This base plate joins a palletizing robot's welded turret to its turning waist housing and passes 7,000 N m of turning torque, and up to 16,700 in a crash on the waist's end stop; 150 are needed a year. From the waist axis, with x to the rear, the housing below has a 380 mm bore, ribs out to 456 mm diameter and room for M12 threads on a 415 mm circle; above, two 25 mm cheeks with inner faces at y = ±135 are welded on from x = -240 to 100, gussets within x = ±36 reach y = ±232, and cross plates stand at x = -232 and -92. A cable tube with a 94 mm pilot, 130 mm flange and four M8 screws on 112 mm stands on the axis, and a geared motor's seat, with an 80 mm spigot and four M10 screws, is centred 155 mm from it at -25°, where the gears need true centres; the gears' grease must be renewable from above.

The plate must stay true after heavy welding, so it is 30 mm S235, cut by plasma, and every seat is machined once the turret is welded.

A disc of 246 radius covers the housing and gussets. The cheeks' front corners lie 288 from the axis, so the front runs out to a straight edge at x = -250, 172 to each side, which leaves 10 to 12 mm for the weld.

Below, a 5 mm recess leaves a 380 pilot inside and a lip outside that covers the joint. This pilot, the tube's bore and the motor's bore are cut in one set-up, which sets the gear centres. On top, both seats are faced 1 mm deep.

Sixteen M12 screws stand at uneven angles to miss cheeks and gussets. At 7,000 N m each carries about 2.1 kN sideways, and in a crash on the stop 5.0. Grade 8.8 screws, tightened to 40 kN, hold 6.0 by friction at 0.15, and a 10 mm dowel fixes the angle. Two of the screws lie under the motor's seat, where 13 mm sinks, less the 1 mm facing, would leave just the head's 12 and no gap, so a slightly shallow sink would tilt the motor. All sixteen are therefore sunk 14 deep, which leaves a gap of 1 mm over those two heads, and 11 mm of plate under each head above the recess. An M6 hole at x = -130 takes a grease nipple.

CAD program (FreeCAD, mm):

```python
"""Turntable."""

import FreeCAD as App
import Part
from FreeCAD import Vector
from math import acos, atan2, cos, degrees, dist, radians, sin


def polar(length, angle, origin=(0, 0)):
    return origin[0] + length * cos(radians(angle)), origin[1] + length * sin(radians(angle))


def circle_of(count, d, first=0):
    return [polar(d / 2, first + 360 * k / count) for k in range(count)]


LEAD = 1  # lead-in chamfer of seats and spigots
SLIP = 0.04  # play of a spigot or pin in its H7 bore
SPOT = 1  # depth of a seat that is faced into raw plate after welding
CLEAR = {3: 3.4, 4: 4.5, 5: 5.5, 6: 6.6, 8: 9, 10: 11, 12: 13.5, 16: 17.5}
CLAMP_D = 7  # holes by which the plate is held for boring
DOWEL_D = 10
WAIST_CIRCLE = 415
HOUSING_BORE = 380
MODULE = 2.5
WHEEL_TEETH = 100
PINION_TEETH = 24
MOTOR_OFFSET, MOTOR_TURN = MODULE * (WHEEL_TEETH + PINION_TEETH) / 2, -25  # the motor's radius and angle from the waist axis
MOTOR_AT = polar(MOTOR_OFFSET, MOTOR_TURN)
TUBE_PILOT_D = 94
TUBE_FLANGE_D = 130
TUBE_SCREWS, TUBE_SPOT_D = circle_of(4, 112), TUBE_FLANGE_D + 4
TABLE_R, TABLE_T, TABLE_SEAT, TABLE_SEAT_D, TABLE_FRONT, TABLE_HALF = 246, 30, 5, (HOUSING_BORE - SLIP, 458), -250, 172
TABLE_SCREWS = [polar(WAIST_CIRCLE / 2, way * angle) for angle in (15, 32, 62, 72, 108, 118, 148, 168) for way in (1, -1)]
TABLE_DOWELS, TABLE_SINK, TABLE_SINK_D = [polar(WAIST_CIRCLE / 2, 158)], 14, 20  # the sinks keep two heads 1 below the motor's faced seat
NIPPLE_AT, TABLE_CLAMPS = (-130, 0), [(-205, 120), (-205, -120)]  # the clamp holes lie outside the housing
SEAT_SPIGOT_D = 80
SEAT_TAP = 21
SEAT_SPOT_OVER = 2
SEAT_SCREWS = [(24, -79), (52, -79), (-24, 79), (-52, 79)]
SEAT_TAPS = [polar(y, MOTOR_TURN + 90, polar(x, MOTOR_TURN, MOTOR_AT)) for x, y in SEAT_SCREWS]
SEAT_ON_TABLE = App.Placement(Vector(*MOTOR_AT, 0), App.Rotation(Vector(0, 0, 1), MOTOR_TURN))
MOTOR_SQUARE = 130  # 130 servo flange


def tangent(a, b):
    """The straight edge from circle a to circle b, each (x, y, r), anticlockwise; a negative r is a hollow."""
    normal = degrees(atan2(b[1] - a[1], b[0] - a[0]) - acos((a[2] - b[2]) / dist(a[:2], b[:2])))
    return polar(a[2], normal, a), polar(b[2], normal, b), normal


def rim(*circles):
    """A plate's outline, drawn anticlockwise round circles (x, y, r); r = 0 is a sharp corner."""
    edges = [tangent(a, b) for a, b in zip(circles, circles[1:] + circles[:1])]
    outline = []
    for circle, before, after in zip(circles, edges[-1:] + edges, edges):
        start, end = Vector(*after[0], 0), Vector(*after[1], 0)
        if circle[2]:
            sweep = (after[2] - before[2]) % 360 - 360 * (circle[2] < 0)
            middle = polar(circle[2], before[2] + sweep / 2, circle)
            outline.append(Part.Arc(Vector(*before[1], 0), Vector(*middle, 0), start).toShape())
        outline.append(Part.LineSegment(start, end).toShape())
    return Part.Face(Part.Wire(outline))


def drill(part, points, d, z0, z1):
    for x, y in points:
        part = part.cut(Part.makeCylinder(d / 2, abs(z1 - z0), Vector(x, y, min(z0, z1))))
    return part


def bore(part, points, d, floor, mouth, lead=LEAD):
    """Seats with a lead-in at their mouth."""
    part = drill(part, points, d, floor, mouth)
    for x, y in points:
        if mouth > floor:
            cone = Part.makeCone(d / 2, d / 2 + lead, lead, Vector(x, y, mouth - lead))
        else:
            cone = Part.makeCone(d / 2 + lead, d / 2, lead, Vector(x, y, mouth))
        part = part.cut(cone)
    return part


def seat_foot(over=0):
    """The outline of the motor seat's foot, or of the spot under it."""
    corner = MOTOR_SQUARE / 2 - 10
    half = [(-corner, -corner, 10), (-2, -MOTOR_SQUARE / 2 - 12, -12), *[(*at, 13) for at in SEAT_SCREWS[:2]]]
    return rim(*[(way * x, way * y, r + over) for way in (1, -1) for x, y, r in half])


table = rim(
    (0, 0, TABLE_R), (TABLE_FRONT + 12, TABLE_HALF - 12, 12), (TABLE_FRONT + 12, 12 - TABLE_HALF, 12)
).extrude(Vector(0, 0, TABLE_T))

inner_d, outer_d = TABLE_SEAT_D
ring = Part.makeCylinder(outer_d / 2, TABLE_SEAT).cut(Part.makeCylinder(inner_d / 2, TABLE_SEAT))
table = table.cut(ring)

table = drill(table, [(0, 0)], TUBE_SPOT_D, TABLE_T - SPOT, TABLE_T)
table = bore(table, [(0, 0)], TUBE_PILOT_D, 0, TABLE_T - SPOT)

seat_spot = seat_foot(SEAT_SPOT_OVER).extrude(Vector(0, 0, SPOT))
seat_spot = seat_spot.transformed(SEAT_ON_TABLE.toMatrix()).translated(Vector(0, 0, TABLE_T - SPOT))
table = table.cut(seat_spot)

table = bore(table, [MOTOR_AT], SEAT_SPIGOT_D, 0, TABLE_T - SPOT)
table = drill(table, TABLE_SCREWS, CLEAR[12], 0, TABLE_T)
table = drill(table, TABLE_SCREWS, TABLE_SINK_D, TABLE_T - TABLE_SINK, TABLE_T)
table = bore(table, TABLE_DOWELS, DOWEL_D, TABLE_T, TABLE_SEAT, 0.5)
table = drill(table, TUBE_SCREWS, 8, 0, TABLE_T)
table = drill(table, SEAT_TAPS, 10, TABLE_T - SEAT_TAP, TABLE_T)
table = drill(table, [NIPPLE_AT], 6, 0, TABLE_T)
table = drill(table, TABLE_CLAMPS, CLAMP_D, 0, TABLE_T)

result = table.removeSplitter()
Part.show(result)
```
